- 40 a year, for the neck of a humanoid robot. The piece turns a servo's rotation into the stroke of a push rod that tilts the head.
- Datum: the servo's axis, at the face of its output disc.
- Servo: disc of 20.5 mm with four M2 threads on a 16 mm circle, at 45° to the line toward the rod.
- Push rod: its steel ball has a 10 mm long sleeve, held by an M3 screw 22 mm from the axis. The sleeve's near end lies 3 mm in front of the disc.
- Swing: ±75°.
- Load: the servo stalls at 4.4 N m. At mid-swing, where the rod stands nearly square to the line from the axis, that puts 200 N on the ball, in either direction.

Everything lies between two parallel faces 3 mm apart, so this is a flat plate. I laser-cut it from 3 mm 6061-T6, drill and tap it, and anodise it.

A 22.5 mm round covers the servo's disc with 1 mm to spare. From it runs an arm 9 mm wide with a round end, which leaves 3 mm of metal round the M3 thread. Tapping the plate itself saves a nut on the servo's side.

The arm is weakest where it leaves the round. At stall it sees 200 N × 11.7 mm over 40.5 mm³, or 58 MPa of bending. The ball's centre stands 6.5 mm off the middle of the plate, so the arm is also twisted, with about 60 MPa of shear. Together that is near 120 MPa, under half the yield strength. A nylon arm of this size would not carry it.

At the ends of the swing a stall could put about 770 N on the rod, mostly along the arm, and bend it. The servo's torque must be limited there.

The part in FreeCAD (millimetres):

```python
"""Neck crank."""

import math

import FreeCAD as App
import Part
from FreeCAD import Vector

Y = Vector(0, 1, 0)
Z = Vector(0, 0, 1)
CLEAR = {2: 2.4}


def rod(start, way, d, length):
    """A cylinder from start along way: added it is a boss, subtracted a hole."""
    return Part.makeCylinder(d / 2, length, start, way)


def rods(starts, way, d, length):
    return [rod(start, way, d, length) for start in starts]


def circle(d, count, start=0, z=0):
    return [App.Rotation(Z, start + 360 * k / count).multVec(Vector(d / 2, 0, z)) for k in range(count)]


BUS = {"Twist": {"horn": 20.5, "circle": 16}}


def horn_holes(bus, z=0):
    return circle(bus["circle"], 4, 45, z)


NECK_CRANK = 22
CRANK_T = 3


def make_neck_crank():
    bus = BUS["Twist"]
    r = bus["horn"] / 2 + 1
    w = 9 / 2
    y = math.sqrt(r**2 - w**2)  # where the arm's sides leave the disc
    outline = Part.Wire([
        Part.Arc(Vector(-w, y, 0), Vector(0, -r, 0), Vector(w, y, 0)).toShape(),
        Part.LineSegment(Vector(w, y, 0), Vector(w, NECK_CRANK, 0)).toShape(),
        Part.Arc(Vector(w, NECK_CRANK, 0), Vector(0, NECK_CRANK + w, 0), Vector(-w, NECK_CRANK, 0)).toShape(),
        Part.LineSegment(Vector(-w, NECK_CRANK, 0), Vector(-w, y, 0)).toShape(),
    ])
    crank = Part.Face(outline).extrude(Z * CRANK_T)
    holes = rods(horn_holes(bus), Z, CLEAR[2], CRANK_T) + [rod(Y * NECK_CRANK, Z, 3, CRANK_T)]
    return crank.cut(holes)


result = make_neck_crank()
Part.show(result)
```
